At a robot's elbow, a turning hub faces a fixed barrel across a 1 mm seam. A rubber V-ring is to close that seam against dust and coolant, and it needs something round and fixed to sit on.

Datum is the barrel's end face, distances positive toward the hub.
- The barrel's bore is Ø165, opened to Ø168 over the last 5 mm.
- The V-ring is made for a 160 mm shaft, is 8 mm wide when fitted and starts at the datum. Its lip runs on a floor in the hub at +8.
- Inside the seam, a lug and a web of the hub turn at up to Ø152. Cables pass there too.
- The hub leaves room for a fixed ring up to +11, between Ø152 and Ø164.

The only load is the grip of the stretched rubber. Make 300 a year.

The seat has to reach out of the barrel into the hub, with turning parts close inside it, so it is a thin ring. I turn it from cast nylon tube. PA6 does not rust, and if a cable or the hub should brush it, neither is scored.

The sleeve is Ø160 outside for the V-ring and 2 mm thick. Its inside is then Ø156, 2 mm clear of the lug all round. It ends at +8, level with the V-ring, and keeps 3 mm from the hub's inner face.

A collar, Ø167.8 and 5 mm long, fills the opened end of the barrel. Its shoulder lies flush with the barrel's face and gives the V-ring a flat back. The 0.2 mm of play takes glue, which is enough for so small a load and needs no screws in a narrow rim. The inner edges are rounded where cables pass.

The model, in FreeCAD:

```python
"""J3 liner, for the elbow joint. Z is the joint's axis and points toward the hub; the barrel's end face, the datum, lies at z = 121."""

import math

import FreeCAD as App
import Part
from FreeCAD import Vector


def point(radius, level):
    return Vector(radius, 0, level)


def corner_arc(start, centre, end):
    """A quarter round from start to end."""
    middle = centre + (start + end - centre * 2) * math.sqrt(0.5)
    return Part.Arc(start, middle, end).toShape()


STOCK = 3
LEAD_IN = 0.5
BARREL_FACE = 121
LINER_SPAN, LINER_WALL, LINER_PLAY = (116, 129), 2, 0.2  # plastic rings that line the seams of J2 and J3 and carry the V-rings
ELBOW_HUB = 184
HUB_WALL = 10
ELBOW_ROOM = 165  # bore of the barrel
STOP_GAP = 2
FOOT_ROUND, TOP_ROUND = 2, 1

foot, top = LINER_SPAN
r = (ELBOW_HUB - 2 * HUB_WALL - 2 * STOP_GAP) / 2
collar = (ELBOW_ROOM + STOCK - LINER_PLAY) / 2
bore = r - LINER_WALL

# section of (radius, level), from the rounded foot to the rounded top
outline = [
    point(bore + FOOT_ROUND, foot),
    point(collar - LEAD_IN, foot),
    point(collar, foot + LEAD_IN),
    point(collar, BARREL_FACE),
    point(r, BARREL_FACE),
    point(r, top - LEAD_IN),
    point(r - LEAD_IN, top),
    point(bore + TOP_ROUND, top),
]
top_end = point(bore, top - TOP_ROUND)
foot_end = point(bore, foot + FOOT_ROUND)

edges = [Part.LineSegment(a, b).toShape() for a, b in zip(outline, outline[1:])]
edges.append(corner_arc(outline[-1], point(bore + TOP_ROUND, top - TOP_ROUND), top_end))
edges.append(Part.LineSegment(top_end, foot_end).toShape())
edges.append(corner_arc(foot_end, point(bore + FOOT_ROUND, foot + FOOT_ROUND), outline[0]))

section = Part.Face(Part.Wire(edges))
liner = section.revolve(Vector(0, 0, 0), Vector(0, 0, 1), 360)

result = liner
Part.show(result)
```
